Two joints of a small linkage each need a cross pin, so 2,000 are made a year. At each joint the pin passes through a middle piece 12 mm wide and a 4 mm acetal link on either side with 0.4 mm gaps, all with 6 mm bores; the links swing 36° on it, dry, and a jammed mechanism can load it with 170 N, shared between the two links. The parts beside the joints leave 38 mm of room, centred on the pin, and a fitter must be able to take the pin out with hand tools. The linkage is put together on the bench and comes out of the machine whole, also with hand tools.

Acetal running dry wants a smooth, rust-free shaft, so the pin is turned from stainless 303. At 5.95 mm it turns freely in the 6 mm bores. The worst load puts 85 N on each link, or 85 / (5.95 × 4) = 3.6 MPa on the plastic, and bends the pin to only about 22 MPa.

An E-clip at each end holds it and comes off with a screwdriver. The pin must then slide nearly 24 mm to leave the far link, more than the parts beside it allow, so the linkage comes out first. The standard grooves are 5 mm across and 0.75 mm wide, and lie outside the links, where the pin carries no bending. They leave 0.1 mm of play beyond the 20.8 mm stack on each side.

With 2 mm of shaft beyond each groove, the pin is 26.5 mm long and clears the parts beside it by 5.75 mm at each end. Chamfers of 0.5 mm lead it into the bores.

CAD program (build123d, mm):

```python
"""Link pin."""

from build123d import *

EDGE = 0.5
PIN_HOLE = 6
PIN_D = PIN_HOLE - 0.05
CLIP_GROOVE = 5
CLIP_T = 0.7
GROOVE_W, PIN_END, PIN_PLAY = CLIP_T + 0.05, 2, 0.1
TO_CLIP = PIN_PLAY + GROOVE_W / 2
LEVER_W = 12
LINK_T = 4
LINK_GAP = 0.4
LINK_OUT = LEVER_W / 2 + LINK_GAP + LINK_T


def both_sides(*points):
    return [(x, side * y) for x, y in points for side in (-1, 1)]


half_grip = LINK_OUT

groove = half_grip + TO_CLIP
with BuildPart() as pin:
    Cylinder(PIN_D / 2, 2 * (groove + GROOVE_W / 2 + PIN_END))
    chamfer(pin.edges().filter_by(GeomType.CIRCLE), EDGE)
    with BuildSketch(Plane.XZ), Locations(*both_sides((CLIP_GROOVE / 2, groove))):
        Rectangle(PIN_D, GROOVE_W, align=(Align.MIN, Align.CENTER))
    revolve(axis=Axis.Z, mode=Mode.SUBTRACT)

result = pin.part
```
